- Carries the fixed end of a palletizer's cable chain beside the column, and backs the chain's hanging run.
- Datum: the column's back corner, and a level line 1,790 mm above the floor. "Out" means beyond the corner, "down" below the line.
- Column: flat side face with M6 threads 42 mm in from the corner, at 30, 210, 390 and 570 mm down.
- Chain: runs upright, 82 to 117 mm out. Its near side stays 17.5 mm off the plane of the column's face.
- The chain's hanger has two M6 screws, 137 mm out, at 35 and 105 mm down.
- Load: about 100 N from chain and cables, allowing for jolts.
- The chain may swing toward the column, so the free edge must be stiff.
- One per machine, 60 a year.

The tray has to reach out past the column, yet stay flatter than the 17.5 mm behind the chain. It is 3 mm S235 sheet, 600 mm tall, laser-cut with its holes, bent once and painted.

The foot is 224 mm wide: 67 mm lie on the column and 157 mm stand out beyond it, past the chain and its hanger. Only 3 mm of the gap is used, so the chain hangs 14.5 mm clear of the sheet.

A plain sheet would flap along its free edge, so a 25 mm leg is bent there. It turns back, away from the chain, and has nothing to catch a link.

Four 6.6 mm holes spread the load over 540 mm of column, and two more take the hanger. The load acts about 142 mm outside the column's screws, which makes only 100 x 0.142 = 14 N m.

CAD program (build123d, mm):

```python
"""Chain tray.

x = 0 is the free edge, 157 mm out from the column's corner, and x runs in toward the column.
y = 0 is 300 mm below the level line, and y runs down.
z = 0 is the sheet's face on the chain's side, and z runs back toward the column.
"""

from collections import namedtuple
from math import radians, tan
from build123d import *

COLUMN = 254
FACE = COLUMN / 2
SEAT_T = 5.9
BLOCK_H = 42
CARRIAGE_T = 15.88
CARRIAGE_BACK = -FACE - SEAT_T - BLOCK_H
CARRIAGE_FRONT = CARRIAGE_BACK - CARRIAGE_T
Angle = namedtuple("Angle", "foot leg width t r")
TRAY_ANGLE, TRAY_X, TRAY_TOP = Angle(224, 25, 600, 3.04, 3.2), 284, 1790
TRAY_SCREWS = [(199, y) for y in (-270, -90, 90, 270)]
HANGER_SCREWS = [(20, -35), (20, 35)]
HANGER_Z = 1720
ECHAIN_H = 35
ECHAIN_R = 200
MOVING_X = CARRIAGE_FRONT + ECHAIN_H / 2
FIXED_X = MOVING_X + 2 * ECHAIN_R
Z = Vector(0, 0, 1)
CLEAR = {3: 3.4, 4: 4.5, 5: 5.5, 6: 6.6, 8: 9, 10: 11, 12: 13.5, 16: 17.5}
Drilled = namedtuple("Drilled", "at along d depth pitch blind sink reamed", defaults=(0, False, 0, False))


def plain(d, depth, along, points, **more):
    return [Drilled(Vector(p), along, d, depth, **more) for p in points]


def core_of(hole):
    """Diameter and depth of the drilled hole: a blind thread is drilled three pitches deeper."""
    return round(hole.d - hole.pitch + 1e-3, 1) if hole.pitch else hole.d, hole.depth + 3 * hole.pitch * hole.blind


def drill(holes):
    """Takes the holes out of the part that is being built."""
    cutters = []
    for hole in holes:
        mouth, (core, deep) = Plane(hole.at, z_dir=hole.along), core_of(hole)
        side = [(0, 0), (hole.sink / 2, 0), (hole.d / 2, (hole.sink - hole.d) / 2)] if hole.sink else [(0, 0), (hole.d / 2, 0)]
        side += [(hole.d / 2, hole.depth)] + [(core / 2, hole.depth), (core / 2, deep)] * (deep > hole.depth)
        side += [(0, deep + hole.blind * core / 2 / tan(radians(59)))]
        cutters.append(mouth * Solid.revolve(Face(Wire.make_polygon([(r, 0, z) for r, z in side])), 360, Axis.Z))
    add(cutters, mode=Mode.SUBTRACT)


def level(points, z):
    return [(x, y, z) for x, y in points]


def angle_section(a):
    """A bent angle: the foot lies on z = 0 along +x, the leg stands at x = 0."""
    with BuildSketch(Plane.XZ) as section:
        Polygon((0, 0), (a.foot, 0), (a.foot, a.t), (a.t, a.t), (a.t, a.leg), (0, a.leg), align=None)
        fillet(section.vertices().sort_by_distance((0, 0, 0))[0], a.r + a.t)
        fillet(section.vertices().sort_by_distance((a.t, a.t, 0))[0], a.r)
    return section.sketch


HANGER_X = FIXED_X + ECHAIN_H / 2
TRAY_HOLES = plain(CLEAR[6], TRAY_ANGLE.t, Z, level(TRAY_SCREWS, 0))
TRAY_HANGER_HOLES = plain(CLEAR[6], TRAY_ANGLE.t, -Z, [(TRAY_X - HANGER_X - x, TRAY_TOP - TRAY_ANGLE.width / 2 - HANGER_Z + y, TRAY_ANGLE.t) for x, y in HANGER_SCREWS])

with BuildPart() as tray:
    extrude(angle_section(TRAY_ANGLE), TRAY_ANGLE.width / 2, both=True)
    drill(TRAY_HOLES + TRAY_HANGER_HOLES)

result = tray.part
```
